For cleaning, a hydraulic tank has a round opening of 320 mm in its top, framed by a flat ring of 420 mm outside diameter with eight M10 threads on a 380 mm circle. The closure wanted here presses a rubber gasket onto that ring and keeps water and grit out of the oil. One fitter must be able to lift it off by hand. Someone may also step on it, so allow 1 kN in the middle. The tank is vented. The rig that carries it works underground in the wet, and 25 closures are made a year.

A plain disc does the job: it has no right or wrong way up, and can be turned to any of the eight bolt positions. I laser-cut it from 6.35 mm S235 with its holes, so nothing is left to machine, and paint it against the wet. The laser leaves its edges sharp: they can cut the fitter's hands, and paint stays thin on them. So I have them broken by hand, by 0.3 mm on both faces, holes included, before painting.

Its 420 mm diameter matches the ring and covers the gasket fully. The eight holes are 11 mm, for M10 bolts with some play.

Thickness follows from the footstep. With 1 kN spread over a 100 mm circle at the middle of the 320 mm opening, the plate sees about 30 MPa. Strength alone would allow thinner sheet, but the disc must also press the rubber evenly between bolts 145 mm apart. At 6.9 kg it is still easy to lift.

The part in FreeCAD (millimetres):

```python
"""Hatch."""

import math
import FreeCAD as App
import Part
from FreeCAD import Vector

T6 = 6.35
CLEAR = {4: 4.5, 6: 6.6, 8: 9, 10: 11, 12: 13.5, 16: 17.5, 20: 22, 24: 25}
HATCH_OD = 420
HATCH_BOLTS = (190, 8)
EDGE_BREAK = 0.3  # on all cut edges, before painting


def polar(r, degrees):
    return r * math.cos(math.radians(degrees)), r * math.sin(math.radians(degrees))


def ring(r, count, start=0):
    return [polar(r, start + 360 * k / count) for k in range(count)]


def holes(d, *centres):
    return [Part.makeCylinder(d / 2, T6 + 2, Vector(x, y, -1)) for x, y in centres]


p = Part.makeCylinder(HATCH_OD / 2, T6)
p = p.cut(holes(CLEAR[10], *ring(*HATCH_BOLTS)))
p = p.makeChamfer(EDGE_BREAK, [e for e in p.Edges if isinstance(e.Curve, Part.Circle)])

result = p
Part.show(result)
```
